- Job: joins a gas tube to a KF25 vacuum port. Datum: the flange's own seal face, z = 0.
- Clamp and centring ring (ISO 2861): 40 mm outside, 3 mm rim, back sloping at 15 degrees; recess 26.2 mm across, 2.5 mm deep.
- Tube, 316L, on the axis: its 13.97 mm h8 tail enters from the back and ends level with the recess floor; its length will be cut to suit. Its 15.2 mm shoulder rests on the back, with a 0.25 mm fillet at the root. The joint is permanent and helium tight, with no trapped gas.
- A loose nut slides on the tube and drops onto the back. Its flat end is 23.8 mm across and floats 0.2 mm sideways.
- Load: 250 N sideways on the tube, 35.8 mm from the recess floor.
- Dry nitrogen, argon and helium at 1e-8 mbar; 150 °C bake; bare metal only.
- 3,000 a year, from a lathe shop with a TIG bench.

The port standard sets the outline, so the free choices are thickness, hole and steel.

Thickness is 5.1 mm. The 15 degree cone then leaves a flat 24.3 mm across, which carries the nut's 23.8 mm end with its float. At 5.2 mm the flat would shrink to 23.6 mm. Below the recess, 2.6 mm of floor remains to carry the tube.

The hole is 14 mm H8, a slip fit on the tail. Its back edge has a 0.25 mm chamfer that clears the tail's fillet, so the shoulder seats flat. Its edge in the recess stays square, ready for a TIG fusion seam on the vacuum side, where no gap is left open to the vacuum.

304 welds to 316L without filler and suits dry gas. The flange is turned from 42 mm bar, back first. Seal face, recess and hole follow in one chucking, so they run true. The recess corner has a 0.3 mm tool radius.

The model, in FreeCAD:

```python
"""Flange."""

from math import radians, tan

import FreeCAD as App
import Part
from FreeCAD import Vector

EDGE = 0.2  # broken edges
FLANGE_D, FLANGE_H = 40, 5.1
RIM_H, RIM_R, BACK_ANGLE = 3, 0.3, 15
RECESS_D, RECESS_H, RECESS_R = 26.2, 2.5, 0.3  # takes the KF25 centring ring
HOLE_D, HOLE_EDGE = 14, 0.25  # takes the tube's tail; the chamfer clears the tail's fillet
LAND_D = FLANGE_D - 2 * (FLANGE_H - RIM_H) / tan(radians(BACK_ANGLE))  # flat that seats the tube's shoulder and stops the nut


def corners(solid, *points):
    """The circular edges of a turned solid that lie at these (radius, height) points."""
    circles = [e for e in solid.Edges if isinstance(e.Curve, Part.Circle)]
    return [
        e
        for e in circles
        if any(abs(e.Curve.Radius - r) < 1e-4 and abs(e.Curve.Center.z - z) < 1e-4 for r, z in points)
    ]


rim = [(FLANGE_D / 2, 0), (FLANGE_D / 2, RIM_H)]
lip, floor = (RECESS_D / 2, 0), (RECESS_D / 2, RECESS_H)
mouth, seam = (HOLE_D / 2, FLANGE_H), (HOLE_D / 2, RECESS_H)  # the seam's edge stays square for the weld

points = [lip, *rim, (LAND_D / 2, FLANGE_H), mouth, seam, floor, lip]
section = Part.Face(Part.makePolygon([Vector(r, 0, z) for r, z in points]))
flange = section.revolve(Vector(0, 0, 0), Vector(0, 0, 1), 360)
flange = flange.makeFillet(RIM_R, corners(flange, *rim))
flange = flange.makeFillet(RECESS_R, corners(flange, floor))
flange = flange.makeChamfer(EDGE, corners(flange, lip))
flange = flange.makeChamfer(HOLE_EDGE, corners(flange, mouth))

result = flange
Part.show(result)
```
